A rehabilitation robot for children hangs in a stand with two side frames, and this panel fills one of them, lying on its outside; four a year. Measured from the frame's lower front corner (back, up), the bars' fastener lines form a lower box with corners at 7.5 and 532.5 back, 7.5 and 212.5 up, and an upper one at 242.5 and 365 back, 212.5 and 617.5 up. Bars are 15 mm wide; the rear post ends at 245 up, and the upper box's rear post is 30 wide, centred at 372.5. Metal plates join the bars at all eight corners, through the panel, with 4 mm fasteners 7.5 and 30 mm along the through bar and 28 and 44 along the other, into the box. Rails run through, except at each box's upper rear corner. Crossbar bolts, M4, pass at (298, 7.5) and (532.5, 226.5). A step on the robot's foot bends the frame in its plane with up to 25 N m.

The metal plates join the bars, so the panel only has to fill the frame and can be thin. I laser-cut it from 1 mm acrylic. Its 0.178 m² weigh 0.21 kg; the same sheet in aluminium would weigh 0.48 kg.

The outline is an inverted T that follows the outer edges of the bars, except behind the upper box, where it runs level with the rear post's end, 25 mm above the rail. Beside the upper box it ends on the middle of the 30 mm post, 7.5 mm beyond the fasteners. Its lower edge is 1 mm up, so that the stand rests on its rails and not on the acrylic.

All 34 holes are 4.5 mm, which leaves the fasteners play. The two inside corners, where the T steps in, are where a crack would start, so they get a 25 mm radius; the outer ones have 3 mm. The rear inside corner is still the weak spot. I estimate 46 MPa there under the full step, bearable briefly but not for long, and still to be tested.

The model, in build123d:

```python
"""Wing panel. An inverted T; its x is the frame's y, which runs back from a point 127.5 behind the frame's lower front corner, and its y is the height."""

from build123d import *

M4_HOLE = 4.5
WING_T = 1
BOX = 15
POST_DEEP = 30  # main posts and top bar bear the robot's overhang, 10 N m a side with all limbs raised
FRONT_Y, MID_Y, POST_Y, REAR_Y = -120, 115, 245, 405  # centres of the uprights
NEAR_WALL = (POST_DEEP - BOX) / 2  # bolts through the wide faces lie beside a wall, this far off the middle
FRONT_POST = 190
REAR_POST = 230
MID_POST = 390
LOW_TOP = FRONT_POST + 2 * BOX  # top of the wing's low box
WING_TOP = LOW_TOP + MID_POST + BOX
FLOOR_BAR_Y, REAR_BAR_Z, MID_BAR_Z = 150, 206, 603  # centres of the crossbars; the feet clear them at any angles of hip, knee and ankle
PLATE_THROUGH = (7.5, 30)
PLATE_BUTT = (28, 44)
ANGLE_BOLT = 13
PANEL_LIFT = 1  # the frame stands on its rails, clear of the panels' edges
PANEL_INSIDE_R = 25  # keeps a crack from starting in a panel's inside corners
Y = Vector(0, 1, 0)
Z = Vector(0, 0, 1)
FLOOR_Z, LOW_Z, TOP_Z = BOX / 2, LOW_TOP - BOX / 2, WING_TOP - BOX / 2  # the rails' axes
WING_CORNERS = [  # each has a plate: the bar that runs through and the bar that butts on it, with their ways from there
    (Vector(0, FRONT_Y, FLOOR_Z), "Floor rail", Y, "Front post", Z),
    (Vector(0, REAR_Y, FLOOR_Z), "Floor rail", -Y, "Rear post", Z),
    (Vector(0, FRONT_Y, LOW_Z), "Low rail", Y, "Front post", -Z),
    (Vector(0, REAR_Y, LOW_Z), "Rear post", -Z, "Low rail", -Y),
    (Vector(0, MID_Y, LOW_Z), "Low rail", Y, "Mid post", Z),
    (Vector(0, POST_Y - NEAR_WALL, LOW_Z), "Low rail", -Y, "Main post", Z),
    (Vector(0, MID_Y, TOP_Z), "Top rail", Y, "Mid post", -Z),
    (Vector(0, POST_Y - NEAR_WALL, TOP_Z), "Main post", -Z, "Top rail", -Y),
]
CROSSBARS = [  # the piece, the wing's bar that it meets and where, and the side on which its angles lie
    ("Crossbar", "Floor rail", Vector(0, FLOOR_BAR_Y, FLOOR_Z), Y),
    ("Crossbar", "Rear post", Vector(0, REAR_Y, REAR_BAR_Z), Z),
    ("Mid crossbar", "Main post", Vector(0, POST_Y + NEAR_WALL, MID_BAR_Z), Z),
]
PLATE_BOLTS = [(bar, at + way * PLATE_THROUGH[-1]) for at, bar, way, *_ in WING_CORNERS if bar != "Rear post"]
PLATE_RIVETS = [hole for at, bar, way, other, other_way in WING_CORNERS
                for hole in [(bar, at + way * d) for d in PLATE_THROUGH] + [(other, at + other_way * d) for d in PLATE_BUTT] if hole not in PLATE_BOLTS]
ANGLE_BOLTS = [(bar, at + side * (BOX / 2 + ANGLE_BOLT)) for _, bar, at, side in CROSSBARS]

front, mid, rear = FRONT_Y - BOX / 2, MID_Y - BOX / 2, REAR_Y + BOX / 2
rear_top = BOX + REAR_POST
corners = {(front, PANEL_LIFT): 3, (rear, PANEL_LIFT): 3, (rear, rear_top): 3, (POST_Y, rear_top): PANEL_INSIDE_R,
           (POST_Y, WING_TOP): 3, (mid, WING_TOP): 3, (mid, LOW_TOP): PANEL_INSIDE_R, (front, LOW_TOP): 3}  # each with its radius
with BuildPart() as panel:
    with BuildSketch() as outline:
        Polygon(*corners, align=None)
        for corner, radius in corners.items():
            fillet(outline.vertices().sort_by_distance(corner)[0], radius)
        with Locations(*[(at.Y, at.Z) for _, at in PLATE_BOLTS + PLATE_RIVETS + ANGLE_BOLTS[:2]]):
            Circle(M4_HOLE / 2, mode=Mode.SUBTRACT)
    extrude(amount=WING_T)

result = panel.part
```
